A conveyor is fixed to its host machine by a lug on each side. This part, on the flat side wall of the conveyor's casing, receives the lug on the drive side.

Requirements, in mm, from the lug's centreline, the casing's underside and the face of its side wall:
- The lug is upright, 80 wide and 15 thick. It slides up from below to a height of 90, with its inner face 2 from the wall.
- It has a tapped M8 hole, 26 from its centreline toward the discharge and 25 up. The bolt goes in from outside.
- Allow 1 of misalignment at the bolt, and 4 at each side of the lug.
- A shove of 1,000 N along the casing may land on this side alone.
- Coolant and chips must not collect inside.
- 200 a year.

The lug comes up from below, so the pocket is a channel, open at the bottom and closed at the top. With an open top, coolant and chips fall straight through only while it is empty. Once the lug is in place, gaps of just 5 at its ends, 2 behind and 1 in front stay open, and chips collect on its top, 20 below the pocket's rim. So the top is closed by a 3 mm plate, 90 x 18 with two corners rounded to fit the bends, set in flush and welded all round. That leaves 17 above the lug, and whatever splashes in from below drains out there.

Channel and plate are laser-cut from 3 mm S235. The channel is folded twice and the plate welded into it, then both are welded to the wall, the channel by the edges of its two legs and the plate by its long straight edge. Outside it measures 96 along the casing, 21 out from the wall and 110 high. Inside, that gives 90 x 18. The lug has 5 to spare at each end and 1 in front of its outer face, which stands 17 from the wall.

One 10 mm hole in the web, 26 off centre and 25 up, lets the M8 bolt sit 1 mm off in any direction. If the bolt takes the whole shove, it bears on the web with 1,000 / (8 x 3) = 42 MPa, far below the steel's 235.

The part in OpenSCAD (millimetres):

```openscad
// Far pocket.

$fn = 96;

PLATE = 3;
POCKET_L = 96;
POCKET_H = 110;
POCKET_OUT = 21;
POCKET_HOLE = 10;
POCKET_HOLE_X = -26;
POCKET_HOLE_Z = 25;

eps = 0.01;

// Symmetric outline from y = low to y = high, with its two upper corners rounded.
module outline(width, low, high, r) {
    hull() {
        translate([-width / 2, low])
            square([width, high - r - low]);
        for (side = [-1, 1])
            translate([side * (width / 2 - r), high - r])
                circle(r);
    }
}

// Section of a sheet folded into a U; r is the inside radius of its bends.
module folded(width, depth, t, r) {
    difference() {
        outline(width, 0, depth, r + t);
        outline(width - 2 * t, -eps, depth - t, r);
    }
}

module pocket() {
    difference() {
        linear_extrude(POCKET_H)
            folded(POCKET_L, POCKET_OUT, PLATE, PLATE);
        translate([POCKET_HOLE_X, POCKET_OUT - PLATE - eps, POCKET_HOLE_Z])
            rotate([-90, 0, 0])
                cylinder(h = PLATE + 2 * eps, d = POCKET_HOLE);
    }
    // Top plate, set in flush and welded all round: keeps chips off the lug.
    // It runs eps into the channel, so that the two join.
    translate([0, 0, POCKET_H - PLATE])
        linear_extrude(PLATE)
            outline(POCKET_L - 2 * PLATE + 2 * eps, 0, POCKET_OUT - PLATE + eps, PLATE);
}

pocket();
```
